- Carries the plate of a rack-and-pinion drive on the side of a welded steel column, and lets the gear mesh be set.
- Distances are from the column's front face and from its side wall. The wall is 6 mm steel, flat from 13 to 114 mm behind the front face.
- The drive plate lies underneath, with its edge 3 mm from the wall. It has three M10 threads, 27, 63 and 99 mm behind the front face and 16 mm out from the wall. Screws come from above, with 20 mm washers.
- The plate must shift at least 1.5 mm toward and away from the wall, then stay put.
- Peak load at the pinion's teeth, 66 mm out from the wall, 48 mm behind the front face and 39 mm below the plate's top: 3000 N along the wall and 1090 N square to it.
- 60 a year.

The mesh is set by sliding the plate, so friction under three screws must hold the drive. At peak, an outer screw carries 3000 x 50 / 72 + 1090 / 3 + 1090 x 15 / 72 = 2670 N across the wall and 1000 N along it, about 2.9 kN in all. An M10 of class 8.8 at 27 kN and a friction of 0.15 holds 4 kN. The margin is thin, and the low pinion also tilts the plate, so slip at peak must be tested; nothing smaller will do.

I take S235 flat bar, 30 x 20 mm, and weld it to the wall. Its 98 mm length uses nearly all of the flat and stops short of the column's bend. Underneath, the plate lies 3 mm from the wall, and 1.5 mm once it is shifted, so even a 4 mm fillet would reach under it and hold it off its seat. The lower edge at the wall therefore has a 5 mm bevel, which ends 3.5 mm short of the slots, and the weld in it is ground flush. On top, a 4 mm fillet clears the washers over the 1.5 mm shift.

Three slots are milled through it, 11 x 15 mm, giving the screws 2.5 mm of travel each way; toward the wall the washers meet the top weld after 16 - 10 - 4 = 2 mm, still more than the 1.5 mm needed. They leave 6.5 mm of metal at the outer edge. The 20 mm thickness keeps the ledge stiff and gives the screws a useful stretch length.

The part in FreeCAD (millimetres):

```python
"""Drive ledge."""

import FreeCAD as App
import Part
from FreeCAD import Vector


def row(count, pitch, middle=0):
    return [middle + (k - (count - 1) / 2) * pitch for k in range(count)]


def grid(first, second):
    return [(a, b) for a in first for b in second]


CLEAR = {3: 3.4, 4: 4.5, 5: 5.5, 6: 6.6, 8: 9, 10: 11, 12: 13.5, 16: 17.5}
COLUMN_W = 180
LEDGE_X, LEDGE_W, LEDGE_T, LEDGE_BOLTS = (14, 112), 30, 20, grid(row(3, 36, 63), [COLUMN_W / 2 + 16])
LEDGE_BEVEL = 5  # takes the lower weld, which is ground flush so that the drive plate seats


def slot(x, y, width, length, height):
    """A round-ended slot along y, centred on (x, y) and rising from z = 0."""
    r = width / 2
    low, high = y - length / 2, y + length / 2
    a, b = Vector(x - r, low + r, 0), Vector(x + r, low + r, 0)
    c, d = Vector(x + r, high - r, 0), Vector(x - r, high - r, 0)
    wire = Part.Wire([
        Part.Arc(a, Vector(x, low, 0), b).toShape(),
        Part.LineSegment(b, c).toShape(),
        Part.Arc(c, Vector(x, high, 0), d).toShape(),
        Part.LineSegment(d, a).toShape(),
    ])
    return Part.Face(wire).extrude(Vector(0, 0, height))


corners = [(LEDGE_BEVEL, 0), (LEDGE_W, 0), (LEDGE_W, LEDGE_T), (0, LEDGE_T), (0, LEDGE_BEVEL)]
points = [Vector(LEDGE_X[0], y, z) for y, z in corners]
profile = Part.Face(Part.makePolygon(points + points[:1]))
ledge = profile.extrude(Vector(LEDGE_X[1] - LEDGE_X[0], 0, 0))

for x, y in LEDGE_BOLTS:
    ledge = ledge.cut(slot(x, y - COLUMN_W / 2, CLEAR[10], CLEAR[10] + 4, LEDGE_T))

result = ledge
Part.show(result)
```
